- Job: hold the free vertical edge of a 3 mm plastic cabinet cover, so that it can move neither in nor out but still slides off backward.
- Datum: the cover's inner face, and its free edge. The cover runs from 284 mm above the floor to just over 860.
- A strip on the neighbouring cover reaches 12 mm past the edge. The two covers' faces meet at 6 degrees, so it lies 2 to 5.5 mm behind the inner face at the edge, and 0.8 to 4.2 mm at its tip.
- Four steel fingers on the frame reach 12.5 mm past the edge, lying 5.8 to 11.7 mm behind the face at the edge, and 4.5 to 8 mm at their tips. The lowest is at 332 mm above the floor; the top one ends at 852 mm.
- Loads: hands pushing and pulling on the cover.
- It must not show outside, and nothing may pierce the cover.
- 300 a year, two per cart.

The cover may not be pierced, so the hook is bonded, and it is ABS V0 like the cover so that one adhesive suits both. It has one constant section, which a router cuts from plate without a tool of its own.

The section is an L, 30 mm wide and 16 mm deep. Half the width is a solid foot, 15 mm wide, for the glue. The other half is a lip 4 mm thick that stands 12 mm off the cover's face. Strip and fingers share that 12 mm groove, with 0.3 mm left behind the fingers. The groove is 15 mm deep against fingers that reach 12.5 mm, so the hook never bottoms before the cover is home.

The length is 564 mm. Centred on the seam, it spans 290 to 854 mm above the floor and so takes in all four fingers.

CAD program (CadQuery, mm):

```python
"""Seam hook. Bonded behind the cover's free edge. Its groove slides over the neighbouring cover's strip and the frame's fingers.

Drawn lying down: z = 0 is the cover's inner face, x = 0 its free edge, and y runs along its height, from the hook's middle.
"""

import cadquery as cq

HOOK_L, HOOK_W, HOOK_LAP, HOOK_GROOVE, HOOK_T = 564, 30, 15, 12, 4

hook = (
    cq.Workplane("XZ")
    .polyline([
        (-HOOK_W, 0),
        (-HOOK_W, -HOOK_GROOVE - HOOK_T),
        (0, -HOOK_GROOVE - HOOK_T),
        (0, -HOOK_GROOVE),
        (-HOOK_LAP, -HOOK_GROOVE),
        (-HOOK_LAP, 0),
    ])
    .close()
    .extrude(HOOK_L / 2, both=True)
)

result = hook
```
